The part clamps a rupture disc on the rear cover of a gas-filled tank and lets the jet out when the disc bursts.

- Datum: the cover's machined seat, a flat land 158 across.
- Disc: its flat rim is 89.6 across and stands 0.2 mm proud of the seat. The free opening is 64 across. An O-ring under the rim seals at 84 mm diameter.
- Threads in the cover: four M8 on a 124 mm circle.
- Deflector: a bent strip, 2 mm thick, that rests on this part's outer face under two opposite screws. Its legs leave 86 mm between them and bend out into its feet with an outside radius of 4 mm. Its roof is 40 mm above that face.
- Load: the disc bursts at 1.2 MPa.
- Outdoors, unpainted; 600 a year.

At 1.2 MPa the gas lifts the disc with 1.2 x π/4 x 84² = 6.7 kN, or 1.7 kN for each of the four M8 screws. A stiff flat ring has to pass that from the screws to the disc's rim. Every face is round, so I turn it from 6061-T6 tube, drill it in a jig and anodise it against the weather.

The flange is 12 mm thick and 152 across, which stays on the 158 land. Its face is flat: since the disc stands 0.2 mm proud, the ring presses on the disc before it can reach the cover.

The bore is 66, so it stands 1 mm back from the disc's opening all round. A collar 84 across rises 18 mm above the flange. It fits between the deflector's legs with 1 mm each side and ends above the screw heads, with 22 mm left below the deflector's roof for the gas. A 2 mm bevel makes the collar's foot 88 across; it clears the round of the deflector's bends by 0.9 mm.

CAD program (build123d, mm):

```python
"""Vent ring. z = 0 is the face that presses on the disc's rim, 0.2 mm above the cover's seat; z points outward."""

from math import acos, sin, tan
from build123d import *

BURST_CIRCLE = 62
VENT_T = 12
HERE = Pos()
CUT = Mode.SUBTRACT


def corner_arc(before, corner, after):
    """Start, middle and end of a corner's radius; a chamfer is two points, and a sharp corner one."""
    p = Vector(*corner[:2])
    if len(corner) < 3:
        return [p]
    a, b = (Vector(*before[:2]) - p).normalized(), (Vector(*after[:2]) - p).normalized()
    half, r = acos(a.dot(b)) / 2, corner[2]
    if r < 0:
        return [p - a * r, p - b * r]
    return [p + a * (r / tan(half)), p + (a + b).normalized() * (r / sin(half) - r), p + b * (r / tan(half))]


def outline(points, plane=Plane.XY):
    """A closed sketch through corners (u, v), (u, v, radius) or (u, v, -chamfer)."""
    if sum(a[0] * b[1] - b[0] * a[1] for a, b in zip(points, [*points[1:], points[0]])) < 0:
        points = points[::-1]
    arcs = [corner_arc(points[k - 2], points[k - 1], points[k]) for k in range(len(points))]
    edges = []
    for arc, following in zip(arcs, [*arcs[1:], arcs[0]]):
        edges += [Edge.make_three_point_arc(*arc)] if len(arc) == 3 else [Edge.make_line(*arc)] if len(arc) == 2 else []
        edges += [Edge.make_line(arc[-1], following[0])] if (arc[-1] - following[0]).length > 1e-6 else []
    with BuildSketch(plane) as sketch:
        add(Face(Wire(edges)))
    return sketch.sketch


def circle(n, r, start=0, z=0, on=HERE):
    """n places evenly on a bolt circle."""
    return [on * Rot(0, 0, start + 360 * k / n) * Pos(r, 0, z) for k in range(n)]


def turn(points, on=HERE, mode=Mode.ADD):
    """Revolves a section of (r, z) corners about the z of a place."""
    revolve(on * outline(points, Plane.XZ), Axis.Z.located(on), mode=mode)


def boss(d, z0, z1, places=(HERE,), mode=Mode.ADD):
    with Locations(*[p * Pos(0, 0, (z0 + z1) / 2) for p in places]):
        Cylinder(d / 2, abs(z1 - z0), mode=mode)


def drill(d, z0, z1, places=(HERE,)):
    boss(d, z0, z1, places, CUT)


with BuildPart() as piece:
    turn([(33, 0), (76, 0), (76, VENT_T), (42, VENT_T, -2), (42, 30), (33, 30)])
    drill(9, 0, VENT_T, circle(4, BURST_CIRCLE, 45))

result = piece.part
```
